Background: the saw motor on a harvester head stands on the saw box's roof under a bent steel cover. The cover's rear is open for the hoses. Its front faces the trees and needs closing.

Requirements:
- The cover is 4 mm sheet with sloping sides. Outside it is about 175 mm wide at the roof and 118 mm at the top, 158 mm up, with upper corners of 12 mm radius.
- Air must be able to pass over the motor from front to rear.
- No branch thicker than 25 mm may get in.
- It takes knocks from slash, and comes off together with the cover.
- The roof below is painted and must not be scraped.
- Quantity: 60 a year.

A flat plate closes the end. It is laser-cut from the same 4 mm S355 as the cover, so the two weld together evenly and come off as one.

The outline follows the cover's section: 118 mm across the top with 12 mm corners, and 172 mm at the foot. There it is slightly narrower than the cover, which leaves a small step for the weld. The lower edge stops 2 mm above the roof, so that it doesn't rub through the paint.

Three slots, 20 mm wide and 30 mm high, let air in toward the open rear and keep out a 25 mm branch. They begin 20 mm up, which leaves a solid band of plate along the lower edge. Their ends are rounded by 9 mm.

CAD program (build123d, mm):

```python
"""Saw cover front."""

import math
from build123d import *

COVER_H = 158


class Outline(BaseSketchObject):
    """A closed outline through corners (x, y), or (x, y, radius) where they are rounded."""

    def __init__(self, corners, mode=Mode.ADD):
        spots, edges = [], []
        for before, here, after in zip([corners[-1], *corners], corners, [*corners[1:], corners[0]]):
            p, radius = Vector(here[:2]), here[2] if len(here) > 2 else 0
            a, b = (Vector(before[:2]) - p).normalized(), (Vector(after[:2]) - p).normalized()
            half = math.radians(a.get_angle(b)) / 2
            back = radius / math.tan(half)
            spots.append((p + a * back, p + (a + b).normalized() * radius * (1 / math.sin(half) - 1), p + b * back) if radius else (p,))
        for here, after in zip(spots, [*spots[1:], spots[0]]):
            edges += [Edge.make_three_point_arc(*here)] if len(here) > 1 else []
            edges += [Edge.make_line(here[-1], after[0])] if (here[-1] - after[0]).length > 1e-5 else []
        face = Face(Wire(edges))
        super().__init__(face if face.normal_at().Z > 0 else -face, mode=mode)


class Window(Outline):
    def __init__(self, x0, y0, x1, y1, radius=0, mode=Mode.SUBTRACT):
        super().__init__([(x0, y0, radius), (x1, y0, radius), (x1, y1, radius), (x0, y1, radius)], mode=mode)


with BuildPart() as part:
    with BuildSketch():
        Outline([(-86, 2), (86, 2), (59, COVER_H, 12), (-59, COVER_H, 12)])
        for y in (-45, -10, 25):
            Window(y, 20, y + 20, 50, 9)
    extrude(amount=4)

result = part.part
```
